Where a robot's wrist bends by 145° either way, a loose 6 mm bundle of wires and a thin air hose has to enter a fixed tube of 14 mm bore without a kink or wear. The tube's mouth lies in a flat seat, 88 x 40 mm, 40 mm ahead of the bending axis and square to the tube, in a free room of 124 x 40 mm. The bundle comes from behind that axis and moves with every cycle, with no lubrication; 400 wrists a year.

The bundle needs something round to lie on at both ends of the bend. I give the funnel two horns of 25 mm radius, one on each side of the tube, with a 14 mm gap between them that leads into a 13 mm hole. The bundle then bends over at least 25 mm, four times its own thickness.

The hole is 1 mm narrower than the tube's bore. If it were 1 mm wider, the tube's square steel rim would stand 0.5 mm proud all round, and the moving bundle would rub on it. At 13 mm the plastic covers the rim by 0.5 mm, more than the 0.25 mm that the funnel can shift on its screws. The hole's own edge toward the horns is rounded by 1 mm, with a ball cutter from the side that the holes are drilled from.

Acetal slides dry and doesn't cut into a sleeve. At 400 a year a mould isn't worth its price, so the shape is milled from plate, half from each side.

It is 114 mm long and 36 mm wide, inside the free room, and the horns end 4 mm short of the bending axis. Two M4 screws stand in deep counterbores, one through each horn and to opposite sides of the middle. Their heads grip only 8 mm of plastic and lie far below the surface that the bundle touches.

The model, in build123d:

```python
"""Cable funnel."""

import math
from collections import namedtuple
from functools import cache
from build123d import *

FLANGE_L = 165
Metric = namedtuple("Metric", "pitch clear head key sink")
METRIC = {3: Metric(0.5, 3.4, 5.5, 2.5, 6.5), 4: Metric(0.7, 4.5, 7, 3, 8), 5: Metric(0.8, 5.5, 8.5, 4, 10),
          6: Metric(1, 6.6, 10, 5, 11), 8: Metric(1.25, 9, 13, 6, 15), 10: Metric(1.5, 11, 16, 8, 18),
          12: Metric(1.75, 13.5, 18, 10, 20), 16: Metric(2, 18, 24, 14, 26), 20: Metric(2.5, 22, 30, 17, 33)}
DRILL_POINT, HSS_POINT = 140, 118
AXES = {"X": Vector(1, 0, 0), "Y": Vector(0, 1, 0), "Z": Vector(0, 0, 1)}
WAYS = {sign + name: axis * (1 if sign == "+" else -1) for name, axis in AXES.items() for sign in "+-"}
ADD = Mode.ADD
CUT = Mode.SUBTRACT
Drilled = namedtuple("Drilled", "at way d depth tap tap_depth sink sink_depth reamed pitch point", defaults=(0, 0, 0, 0, False, 0, DRILL_POINT))


def point(axis, level, u, v):
    """The point (u, v) of the plane square to an axis: (y, z), (x, z) or (x, y)."""
    return Vector(*{"X": (level, u, v), "Y": (u, level, v), "Z": (u, v, level)}[axis[-1]])


def clear(m, depth, way, level, spots, sunk=0):
    return [Drilled(point(way, level, *p), WAYS[way], METRIC[m].clear, depth + 0.5, sink=METRIC[m].sink if sunk else 0, sink_depth=sunk) for p in spots]


def plain(d, depth, way, level, spots, reamed=False):
    return [Drilled(point(way, level, *p), WAYS[way], d, depth, reamed=reamed) for p in spots]


STEM_XS = (40, 50, FLANGE_L + 13)
STEM_BORE = 14
HORN_R, HORN_X, FUNNEL_W, FUNNEL_GRIP = 25, STEM_XS[0] - 11, 36, 8
HORN_Z = HORN_R + STEM_BORE / 2
FUNNEL_BORE, MOUTH_R = STEM_BORE - 1, 1  # the hole covers the stem's square rim, and its edge toward the horns is rounded
FUNNEL_SPOTS = [(side * 11, side * HORN_Z) for side in (-1, 1)]
FUNNEL_HOLES = (clear(4, STEM_XS[0] - HORN_X + HORN_R, "-X", HORN_X - HORN_R, FUNNEL_SPOTS, STEM_XS[0] - HORN_X + HORN_R - FUNNEL_GRIP)
                + plain(FUNNEL_BORE, STEM_XS[0] - HORN_X + HORN_R + 1, "-X", HORN_X - HORN_R, [(0, 0)]))


def square_to(axis, level):
    return {"X": Plane.YZ.offset(level), "Y": Plane.XZ.offset(-level), "Z": Plane.XY.offset(level)}[axis[-1]]


def figure(outline):
    """A sketch from a circle (u, v, d) or from corners (u, v), each with its radius if it is rounded."""
    if not isinstance(outline, (tuple, list)):
        return outline
    if isinstance(outline, tuple):
        return Face(Wire.make_circle(outline[2] / 2, Plane((*outline[:2], 0))))
    corners = [p[:2] for p in outline]
    area = sum(a[0] * b[1] - a[1] * b[0] for a, b in zip(corners, corners[1:] + corners[:1]))
    face = Face(Wire.make_polygon(corners[::1 if area > 0 else -1]))
    for u, v, radius in (p for p in outline if len(p) > 2 and p[2]):
        face = face.fillet_2d(radius, [min(face.vertices(), key=lambda c: math.dist((c.X, c.Y), (u, v)))])
    return face


def prism(outline, axis, start, end, mode=ADD, edge=0, draft=0):
    """Extrudes an outline along an axis; edge rounds both rims, or each by its own radius."""
    plane, way = square_to(axis, start), AXES[axis[-1]] * math.copysign(1, end - start)
    if not (edge or draft):
        return extrude(plane * figure(outline), abs(end - start), dir=way, mode=mode)
    with BuildPart() as feature:
        extrude(figure(outline), abs(end - start), dir=AXES["Z"], taper=draft)
        for rim, radius in zip((0, -1), edge if isinstance(edge, tuple) else (edge, edge)):
            if radius:
                fillet(feature.faces().sort_by(Axis.Z)[rim].edges(), radius)
    solid = plane * (feature.solid() if way == plane.z_dir else feature.solid().mirror(Plane.XY))
    return solid if mode == Mode.PRIVATE else add(solid, mode=mode)


def turned(profile, axis="Z", mode=ADD):
    """Revolves a profile of (radius, place along the axis)."""
    plane = {"Z": Plane.XZ, "X": Plane.YX, "Y": Plane.XY}[axis]
    revolve(plane * figure(profile), Axis((0, 0, 0), AXES[axis]), mode=mode)


@cache
def drill_cutter(d, depth, wide, deep, angle):
    mouth = [(wide / 2, 0), (wide / 2, -deep), (d / 2, -deep)] if wide else [(d / 2, 0)]
    tip = depth + d / 2 / math.tan(math.radians((angle if depth < 100 else HSS_POINT) / 2))
    with BuildPart() as cutter:
        turned([(0, 0), *mouth, (d / 2, -depth), (0, -tip)])
    return cutter.part


def drill(*patterns):
    """Cuts holes, with their threads at the major diameter and the drill's point."""
    add([Plane(h.at, z_dir=h.way).location * drill_cutter(h.d, h.depth, h.tap or h.sink, h.tap_depth or h.sink_depth, h.point)
         for holes in patterns for h in holes], mode=CUT)


def funnel_outline():
    top, neck = HORN_Z + HORN_R, STEM_BORE / 2
    with BuildSketch() as outline:
        with BuildLine():
            Polyline((HORN_X, -top), (STEM_XS[0], -top), (STEM_XS[0], top), (HORN_X, top))
            ThreePointArc((HORN_X, top), (HORN_X - HORN_R, HORN_Z), (HORN_X, neck))
            ThreePointArc((HORN_X, neck), (HORN_X + neck, 0), (HORN_X, -neck))
            ThreePointArc((HORN_X, -neck), (HORN_X - HORN_R, -HORN_Z), (HORN_X, -top))
        make_face()
    return outline.sketch


with BuildPart() as funnel:
    prism(funnel_outline(), "Y", -FUNNEL_W / 2, FUNNEL_W / 2)
    drill(FUNNEL_HOLES)
    fillet([edge for edge in funnel.edges() if math.hypot(edge.center().Y, edge.center().Z) < FUNNEL_BORE / 2 + 0.1
            and all(v.X < STEM_XS[0] - 1 for v in edge.vertices())], MOUTH_R)  # the hole's edge toward the horns

result = funnel.part
```
